Bevel pinion that drives a helicopter's rotor mast. Distances count from the point where the two shaft axes meet.

- Mate: a crown wheel of 40 teeth, module 3, 20 degree pressure angle, 16 mm face, profile shift −0.3. The shafts stand at 100 degrees.
- Ratio 20 to 7; 18.4 N·m at 2,860 rpm, in splash oil.
- Shaft: 15 mm seat with a 5 × 5 × 14 key centred at 55 mm. The shaft ends at 43.5 mm.
- Behind it, a bearing's inner ring has its face at 66 mm, with a 0.5 mm shim in front.
- A 21 mm washer and an M6 screw clamp it from the front.
- 60 a year.

The ratio and a 40-tooth mate give 14 teeth. On this cone that acts like 15, few enough to be undercut, so the pinion takes the +0.3 profile shift that the crown wheel's −0.3 allows for.

At the middle of the face the pitch radius is 18.2 mm, so the teeth carry 18.4 / 0.0182 = 1.0 kN. Bending is only about 80 MPa; surface wear decides the material. I turn the blank from 16MnCr5, broach the keyway, mill the straight teeth by indexing, case-harden it and grind the bore.

The keyway is the thin spot, as its roof lies 9.8 mm from the axis. The wall is thinnest in the 24 mm hub, 2.2 mm over the roof and 1.9 mm at its corners. Further forward I put a tooth over the keyway, and about 3.6 mm is left between its corners and the gaps on either side. The key bears 2.45 kN on 14 × 2 mm, or 88 MPa. Its last 3.5 mm lies in the hub and brings 0.61 kN there; even on the 1.9 mm wall alone that is 92 MPa, which this steel bears easily.

The front face lies at 43.1 mm, 0.4 mm beyond the shaft, so the washer clamps the gear. A 24 mm hub runs back to the shim at 65.5 mm.

The part in CadQuery (millimetres):

```python
"""Pinion."""

import math
import cadquery as cq

LEAD = 0.5  # lead-in chamfer
KEYS = {(2, 2): (1, 1.2), (5, 3): (1.9, 1.2), (5, 5): (3, 2.3), (6, 6): (3.5, 2.8)}  # DIN 6885: depth in the shaft and in the hub, by width and height
LEAN = 10
APEX_Y = 119
MODULE, BACKLASH, CLEARANCE = 3, 0.2, 0.15
PINION = (14, 40, 90 + LEAN, 16, 0.3)
SEAT_OUT = 53
GEAR_KEY = (5, 5, 14)
SHIM = 0.5


def polar(r, degrees):
    return r * math.cos(math.radians(degrees)), r * math.sin(math.radians(degrees))


def cone_of(gear):
    """Pitch angle, cone distance, addendum, dedendum and the toe's scale."""
    teeth, mate, shaft, face, shift = gear
    angle = math.atan2(polar(1, shaft)[1], mate / teeth + polar(1, shaft)[0])
    distance = MODULE * teeth / 2 / math.sin(angle)
    return angle, distance, MODULE * (1 + shift), MODULE * (1 + CLEARANCE - shift), 1 - face / distance


def on_cone(gear, h, scale=1.0):
    """r and z of the point h over the pitch cone at the heel, scaled toward the apex at the origin."""
    angle, distance = cone_of(gear)[:2]
    return scale * (distance * math.sin(angle) + h * math.cos(angle)), scale * (distance * math.cos(angle) - h * math.sin(angle))


def flank(gear, count=7):
    """Half a gap on the back cone, from the root outward: its width and the height over the pitch cone. An involute of 20 degrees."""
    angle, _, addendum, dedendum, _ = cone_of(gear)
    r, pressure = MODULE * gear[0] / 2 / math.cos(angle), math.radians(20)
    involute = lambda a: math.tan(a) - a
    half = (MODULE * (math.pi / 2 - 2 * gear[4] * math.tan(pressure)) + BACKLASH) / (2 * r) - involute(pressure)
    radii = [r - dedendum + (addendum + dedendum + 0.6) * k / (count - 1) for k in range(count)]
    turns = [half + involute(math.acos(min(r * math.cos(pressure) / rho, 1))) for rho in radii]
    return [(rho * math.sin(t), rho * math.cos(t) - r) for rho, t in zip(radii, turns)]


def gap_point(gear, w, h, scale=1.0):
    r, z = on_cone(gear, h, scale)
    return cq.Vector(r, w * scale, z)


def gear_faces(gear):
    """z of the recessed front face and of the back face."""
    rim = cone_of(gear)[3] + 1.1
    return round(on_cone(gear, -rim, cone_of(gear)[4])[1], 1), round(on_cone(gear, -rim)[1], 1), rim


def bevel_blank(gear, bore, hub, end):
    """The turned blank, with a hub of that diameter up to z = end."""
    _, _, addendum, _, toe = cone_of(gear)
    front, back, rim = gear_faces(gear)
    cones = [(on_cone(gear, -rim, toe)[0], front), on_cone(gear, addendum, toe), on_cone(gear, addendum), (on_cone(gear, -rim)[0], back)]
    neck = [(hub / 2, back), (hub / 2, end - 0.3), (hub / 2 - 0.3, end)]
    hole = [(bore / 2 + LEAD, end), (bore / 2, end - LEAD), (bore / 2, front + LEAD), (bore / 2 + LEAD, front)]
    return cq.Workplane("XZ").polyline(cones + neck + hole).close().revolve(360, (0, 0, 0), (0, 1, 0))


def tooth_gap(gear):
    def outline(scale):
        left, right = [[gap_point(gear, s * w, h, scale) for w, h in flank(gear)] for s in (-1, 1)]
        return cq.Wire.assembleEdges([
            cq.Edge.makeSpline(left),
            cq.Edge.makeLine(left[-1], right[-1]),
            cq.Edge.makeSpline(right[::-1]),
            cq.Edge.makeLine(right[0], left[0]),
        ])

    return cq.Workplane(obj=cq.Solid.makeLoft([outline(cone_of(gear)[4] - 0.03), outline(1.03)], True))


gear = bevel_blank(PINION, 15, 24, APEX_Y - SEAT_OUT - SHIM)

keyway = cq.Workplane("XY").box(15 / 2 + KEYS[GEAR_KEY[:2]][1], GEAR_KEY[0], APEX_Y, centered=(False, True, False))
gear = gear.cut(keyway)

# a tooth on the keyway's side
gap = tooth_gap(PINION)
for k in range(PINION[0]):
    gear = gear.cut(gap.rotate((0, 0, 0), (0, 0, 1), (k + 0.5) * 360 / PINION[0]))

result = gear
```
